- We need 5,000 rear feet a year, two for each bench balance.
- Job: carry a rear corner. It normally stays screwed fully in, but must also screw out by hand by at least 5 mm on a bench that isn't true.
- Datum: the bench, and the foot's vertical axis.
- The base has an M6 thread on this axis, from 12.5 to 24 mm above the bench. Its hole is open at the top, with at least 10 mm free above it. Round its mouth is a flat pad, 22 mm across, facing down. Beyond the pad, out to 20 mm from the axis, the base's underside is at least 13 mm above the bench.
- Load: the balance weighs up to 7 kg. On an uneven bench two diagonal feet may carry all of it, 34 N each.
- Indoors, 10 to 35 °C, on laboratory benches.

Screwed fully in, this foot should be a firm stop and not hang on its thread. Its collar, 21.6 mm across and 12.5 mm high, therefore comes up flat against the base's pad.

An M6 x 20 screw is moulded in. Screwed out by 8 mm, it still has 6 mm in the base's thread, which covers the 5 mm asked with some to spare. The hexagon head keeps it from turning in the plastic, and has 2.5 mm of PA6 above and below.

The lower rim is 29 mm across and 7 mm high. That leaves 6 mm under the base, so fingertips can hold it.

At 5,000 a year I injection mould it. A solid plug of this size would sink as it cools. So a ring groove 4.5 mm deep is cored from below, and a recess 3.5 mm deep from above, which leaves walls of roughly 2 to 3.5 mm round the screw's head. The rim and the middle both stand on the bench.

The model, in OpenSCAD:

```openscad
// Rear foot.

$fn = 96;

eps = 0.01;
foot_d = 29;
foot_h = 12.5;
stud_z = 6.5;

r = foot_d / 2;
shoulder_z = 7;
shoulder_r = 1.5;
lean = atan(0.2 / shoulder_z);  // draft of the outer wall

// A drafted boss or core pin, d across at its tip z; it runs up by length, or down if that is negative.
module peg(z, d, length, draft) {
    root = d / 2 + abs(length) * tan(draft);
    translate([0, 0, z])
        rotate([length > 0 ? 0 : 180, 0, 0])
            cylinder(h = abs(length), r1 = d / 2, r2 = root);
}

module stud() {
    // Hexagon, 5 from its centre to a flat
    cylinder(h = 4, r = 5 / cos(30), $fn = 6);
    translate([0, 0, -20])
        cylinder(h = 20 + eps, r = 3);
}

module body() {
    arc_z = shoulder_z - shoulder_r;
    arc_x = r - arc_z * tan(lean) - shoulder_r / cos(lean);
    steps = 24;

    rotate_extrude()
        polygon(concat(
            [[0, 0], [r, 0]],
            [for (i = [0 : steps])
                let (a = lean + (90 - lean) * i / steps)
                [arc_x + shoulder_r * cos(a), arc_z + shoulder_r * sin(a)]],
            [[11, shoulder_z], [10.8, foot_h], [8.3, foot_h], [8.2, 9], [0, 9]]
        ));
}

difference() {
    union() {
        difference() {
            body();
            peg(4.5, 2 * r - 7, -4.5 - eps, 2);
        }
        peg(0, 15, 5, 2);
    }
    translate([0, 0, stud_z])
        rotate([180, 0, 0])
            stud();
}
```
